Two identical members run from left to right under the floor of a washbasin cupboard, one near the front and one at the back, to carry that floor and keep the posts square to each other. Taking the floor's underside as datum, the posts' facing sides are 358 mm apart and have 8 mm holes, 16 mm deep, at 19 and 35 mm down; at the back these holes are 13 mm inside the posts' rear face, which the member must not pass. Cupboard contents may put 120 N on one member. Yearly need: 3,000, for a steamy room.

Bending hardly matters here: 120 N at the middle of 358 mm gives 1.4 MPa in a 22 × 45 mm beech section. The joints settle the size. Two dowels, 16 mm apart in height, let each end resist the frame leaning sideways, and the 45 mm height keeps 6 mm of wood under the lower hole.

At 22 mm thick, there is 7 mm of wood on each side of a dowel, and at the back the rail sits 2 mm inside the posts' rear face. The end holes are 16 mm deep, so a 30 mm dowel has 2 mm to spare across the joint for glue.

The rail is sawn square from planed stock with its long edges eased to 1.5 mm, and both ends are bored in one jig. It has no front or back, so one piece serves both places, but fitted upside down it would sit 9 mm low.

CAD program (CadQuery, mm):

```python
"""Cross rail, way up as fitted: z = 0 is its underside, 45 mm below the floor's underside."""

import cadquery as cq

WIDTH = 446
POST = 44
EASE = 1.5  # radius on the edges of planed stock
HALF_X = WIDTH / 2 - POST
RAIL_H = 45
RAIL_T = 22
DOWEL_D = 8
DOWEL_HOLE = 16
DOWEL_AT = (10, 26)  # up from the rail's underside
SIDES = (-1, 1)
half = HALF_X
height = RAIL_H
d = DOWEL_D
heights = DOWEL_AT
thickness = RAIL_T
y = 0

part = (
    cq.Workplane("XY")
    .box(2 * half, thickness, height, centered=(True, True, False))
    .edges("|X")
    .fillet(EASE)
)
for s in SIDES:
    holes = (
        cq.Workplane("YZ", origin=(s * half, 0, 0))
        .pushPoints([(y, z) for z in heights])
        .circle(d / 2)
        .extrude(-s * DOWEL_HOLE)
    )
    part = part.cut(holes)

result = part
```
